The lid of a chest freezer running at -86 °C in a 30 °C room closes on a seal round the rim, and this part is the seal along each 1530 mm side. It lies on a plastic rim that is flat from 23.5 to 75.5 mm behind the chest's outer face, with a slot centred at 51 mm that is 3 mm wide and 2.5 mm deep and opens into a hollow 6 mm wide and 4 mm high; the shut lid's flat underside stops 9.2 mm above that rim, and similar lengths for the ends meet it at square corners. It must close with a hand-worked latch and push back enough to hold the latch's lever past centre, stay flexible in the cold, bear detergent and 70% ethanol, and come in 800 pieces a year.

The seal has to fill a 9.2 mm gap softly, at a temperature where most rubbers turn stiff. I extrude it in a cold-flexible silicone and mitre the ends at 45°, so that it is 1475 mm long at its outer edge and 1381 mm at its inner one.

Three hollow bulbs, 12 mm high and 14 mm wide, stand side by side. The lid squeezes them by 12 - 9.2 = 2.8 mm, or 23%, which takes up small errors in lid and rim and gives the latch its push. With walls of 1 mm they yield easily; solid strips would need far more force. Gaps of 2.5 mm let them bulge, and the air between them makes two more barriers to heat and damp.

A 1 mm base, 47 mm wide, joins the bulbs and fits on the flat rim. Its dart has a 4.2 mm barb that snaps through the 3 mm slot, and at 6 mm deep it ends 0.5 mm above the hollow's floor.

The part in CadQuery (millimetres):

```python
"""Long gasket."""

import cadquery as cq

CHEST = 1530
BREAKER = 2.5
BULB_W, BULB_H, BULB_PITCH, GASKET_AT, GASKET_WALL = 14, 12, 16.5, 51, 1

length = CHEST

# y from the chest's outer face, z from the plastic rim's flat top
section = cq.Plane.named("YZ", origin=(-length / 2, GASKET_AT, 0))


def bulbs(width, height, radius):
    """Three rounded bars, side by side along the gasket."""
    return (
        cq.Workplane(section)
        .center(0, BULB_H / 2)
        .rarray(BULB_PITCH, 1, 3, 1)
        .rect(width, height)
        .extrude(length)
        .edges("|X")
        .fillet(radius)
    )


strip = (
    cq.Workplane(section)
    .center(0, GASKET_WALL / 2)
    .rect(2 * BULB_PITCH + BULB_W, GASKET_WALL)
    .extrude(length)
)
dart = (
    cq.Workplane(section)
    .polyline([(1.4, 0), (-1.4, 0), (-1.4, -BREAKER), (-2.1, -BREAKER), (-0.6, -6), (0.6, -6), (2.1, -BREAKER), (1.4, -BREAKER)])
    .close()
    .extrude(length)
)

# mitred ends
mitre = (
    cq.Workplane("XY", origin=(0, 0, -60))
    .polyline([(-length / 2, 0), (length / 2, 0), (length / 2 - 150, 150), (150 - length / 2, 150)])
    .close()
    .extrude(120)
)

result = (
    strip.union(dart)
    .union(bulbs(BULB_W, BULB_H, 4.5))
    .cut(bulbs(BULB_W - 2 * GASKET_WALL, BULB_H - 2 * GASKET_WALL, 4.5 - GASKET_WALL))
    .intersect(mitre)
)
```
